A drone rotor has two folding blades, each on its own shoulder bolt. The bolts are screwed into the motor's bell, and this part holds their outer ends. Datum: centre of the hub's top face; mm.

- Bolt shoulders 9.98 diameter, at x ±37. The undersides of their heads lie 5.6 above the hub.
- Two posts level with the hub, at y ±21, take M5 screws. Nothing may stand above the part there.
- The hub has a 30 bore. On half the rotors a fixed spindle, 17 diameter, passes through the centre. On the others it ends 3.2 below the hub's top, and a cap snaps into a 20 opening.
- Spring washers, 24 across, press up round each bolt with about 140 N.
- At 2,500 rpm each bolt pushes outward with 2.9 kN.
- Rain and fertiliser, 240,000 a year.

The two bolts push in opposite directions, so one plate across both lets the forces cancel inside it. The screws then only hold the plate down.

It is die-cast A380, 5.3 mm thick. That leaves 0.3 mm under the bolt heads, so the bolts seat in the bell and do not squeeze the blades. Each hole bears 2,900 / (10 × 5.3) = 55 MPa.

The outline is a long hexagon, wide at the middle for the screws and narrower at the ends, but still covering the spring washers. A 29.7 mm spigot drops 2 mm into the hub's bore and centres the plate roughly, with 0.15 mm of play all round; the bolt shoulders, with 0.025 mm, then set its place. The 20 mm opening leaves 1.5 mm round the fixed spindle.

The bolt holes are reamed to 10.03 mm, because play there would let the blades rock. The M5 holes are countersunk, so the heads lie flush.

The part in CadQuery (millimetres):

```python
"""Blade clamp."""

import math
import cadquery as cq

BEARING_D = 30
PIVOT_R = 37
PIVOT_D = 10
CLAMP_T = 5.3
POST_R = 21
POST_SINK = 11.2
CLEAR = {3: 3.4, 4: 4.5, 5: 5.5, 6: 6.6, 8: 8.4}  # ISO 273


def tan(a):
    return math.tan(math.radians(a))


def peg(d, z0, z1, draft):
    """A round boss or hole, d across at z0; with draft it narrows toward z1."""
    height = abs(z1 - z0)
    return cq.Workplane(
        obj=cq.Solid.makeCone(
            d / 2,
            d / 2 - height * tan(draft),
            height,
            cq.Vector(0, 0, z0),
            cq.Vector(0, 0, 1 if z1 > z0 else -1),
        )
    )


PIVOTS = [(PIVOT_R, 0), (-PIVOT_R, 0)]
POSTS = [(0, POST_R), (0, -POST_R)]


def blade_clamp_casting():
    """Screwed down on the hub, it carries the outer ends of both blade bolts."""
    corners = [
        (-PIVOT_R - 14, -11),
        (0, -POST_R - 8.5),
        (PIVOT_R + 14, -11),
        (PIVOT_R + 14, 11),
        (0, POST_R + 8.5),
        (-PIVOT_R - 14, 11),
    ]
    outline = (
        cq.Sketch()
        .polygon([*corners, corners[0]])
        .vertices("<X or >X")
        .fillet(12)
        .reset()
        .vertices("<Y or >Y")
        .fillet(14)
        .reset()
    )
    return (
        cq.Workplane("XY")
        .placeSketch(outline)
        .extrude(CLAMP_T, taper=3)
        .union(peg(BEARING_D - 0.3, 0, -2, 5))
        .cut(peg(20, -2, CLAMP_T, -1.5))
    )


blank = blade_clamp_casting()

result = (
    blank.copyWorkplane(cq.Workplane("XY", origin=(0, 0, CLAMP_T)))
    .pushPoints(PIVOTS)
    .hole(PIVOT_D + 0.03)
    .copyWorkplane(cq.Workplane("XY", origin=(0, 0, CLAMP_T)))
    .pushPoints(POSTS)
    .cskHole(CLEAR[5], POST_SINK, 90)
)
```
